- Two per motor, one at each end of the rotor core; 6,000 a year.
- They give metal that can be drilled away to balance a 6.3 kg rotor for 2000 rpm. Allow for 100 g mm of correction at each end.
- Shaft seat: 44.05 mm diameter. In front it runs 6 mm from a 50 mm collar to the core; behind, it runs 7 mm past the core.
- Magnets lie round the core, from 40 to 44.5 mm off the axis, and end 0.25 mm short of its faces. The ring must not short their field, and should stop a loose one from sliding out.
- The whole rotor is pushed through a 92 mm stator bore.
- Up to 110 °C; the ring must never turn on the shaft.

Steel beside the magnets would draw their flux across the ends, so the ring is 6061-T6, turned from thick tube. It is 6 mm thick, which fills the space between collar and core.

The outside is 88 mm. Its flat face covers the magnets' ends to within 1 mm of their crown, and its rim stays 2 mm clear of the stator bore on each side.

The bore is 43.97 mm, 0.08 mm under the seat, and the ring goes on warm. Aluminium outgrows steel by about 0.05 mm at 110 °C, so some 0.03 mm of grip is left.

The ring stays plain, so that it can be drilled at any angle. An 8 mm hole, 4 mm deep and 38 mm from the axis, removes 0.54 g, or 21 g mm. It needs a flat-ended cutter: the point of a common drill is 2.4 mm long, and would run through the ring into the core. Six side by side correct about 110 g mm. All edges have 0.5 mm chamfers, which help it onto the shaft.

The model, in build123d:

```python
"""Balance ring."""

from build123d import *

BALANCE_D, BALANCE_BORE, BALANCE_T = 88, 43.97, 6


def outline(points, plane=Plane.XY, radius=0):
    """A closed polygon on a plane, its corners rounded if a radius is given."""
    points = list(points)
    if sum(a[0] * b[1] - b[0] * a[1] for a, b in zip(points, points[1:] + points[:1])) < 0:
        points.reverse()
    with BuildSketch(plane) as sketch:
        Polygon(*points, align=None)
        if radius:
            fillet(sketch.vertices(), radius)
    return sketch.sketch


def turn(points, mode=Mode.ADD):
    """Revolves a half section of (radius, z) about z."""
    revolve(outline(points, Plane.XZ), Axis.Z, mode=mode)


def corners(u, v):
    return [(u[0], v[0]), (u[1], v[0]), (u[1], v[1]), (u[0], v[1])]


with BuildPart() as part:
    turn(corners((BALANCE_BORE / 2, BALANCE_D / 2), (0, BALANCE_T)))
    chamfer(part.edges().filter_by(GeomType.CIRCLE), 0.5)

result = part.part
```
